- Purpose: joins a valve's port tube to a vacuum line by a KF25 centring ring and clamp.
- Line side, from the sealing face (ISO 2861): 40 outside, rim 3 thick, back sloping 15°, recess 26.2 x 2.5 for the centring ring.
- Valve side: a tube of 25.4 outside and 22.1 bore, on the same axis, its end 4 behind the sealing face. It must be held square and joined gas-tight, with no crevice open to the vacuum.
- The bore may not narrow below the tube's.
- Inside, high vacuum or 1.2 bar of air, nitrogen or argon; baked at 150 °C.
- Two per valve, 1,600 a year.

The clamp and centring ring fix the front, so the real choice is how the tube is held. A socket 25.6 across and 8.7 deep takes it with 0.2 play and keeps it square without a jig.

The tube stops 4 behind the face. The recess takes 2.5 of that, which leaves a web 1.5 thick with the tube's own 22.1 bore. The seam is a circle on that bore, welded from inside through the port, so the socket's gap stays on the room side.

The hub is 30.5 across, for a wall of 2.45 round the socket. The standard's 28 would leave 1.2. The price is less room under the clamp, which has to be tried. The hub ends 12.7 behind the face.

All of it is round, so it is turned from 304 bar. The sealing face must have no radial scratches.

The part in CadQuery (millimetres):

```python
"""Port flange."""

from math import radians, tan
import cadquery as cq

EDGE = 0.3  # broken edges
KF_D, KF_RIM, KF_TAPER = 40, 3, 15
KF_RECESS_D, KF_RECESS = 26.2, 2.5  # for the centring ring
KF_HUB_D, KF_LENGTH = 30.5, 12.7  # the inch socket hub is wider than the standard's 28
KF_TUBE_STOP = 4  # the tube's end behind the face
KF_BACK = KF_RIM + (KF_D - KF_HUB_D) / 2 * tan(radians(KF_TAPER))
BORE_D = 22.1
SOCKET_D = 25.6

flange = (
    cq.Workplane("XZ")
    .polyline([(0, 0), (KF_D / 2, 0), (KF_D / 2, KF_RIM), (KF_HUB_D / 2, KF_BACK), (KF_HUB_D / 2, KF_LENGTH), (0, KF_LENGTH)])
    .close()
    .revolve(360, (0, 0), (0, 1))
    .faces(">Z")
    .workplane()
    .cboreHole(BORE_D, SOCKET_D, KF_LENGTH - KF_TUBE_STOP)
)
flange = flange.cut(cq.Workplane("XY").circle(KF_RECESS_D / 2).extrude(KF_RECESS))
flange = flange.faces(">Z").edges().chamfer(EDGE)
flange = flange.faces("<Z").edges(cq.selectors.RadiusNthSelector(-1)).chamfer(EDGE)

result = flange
```
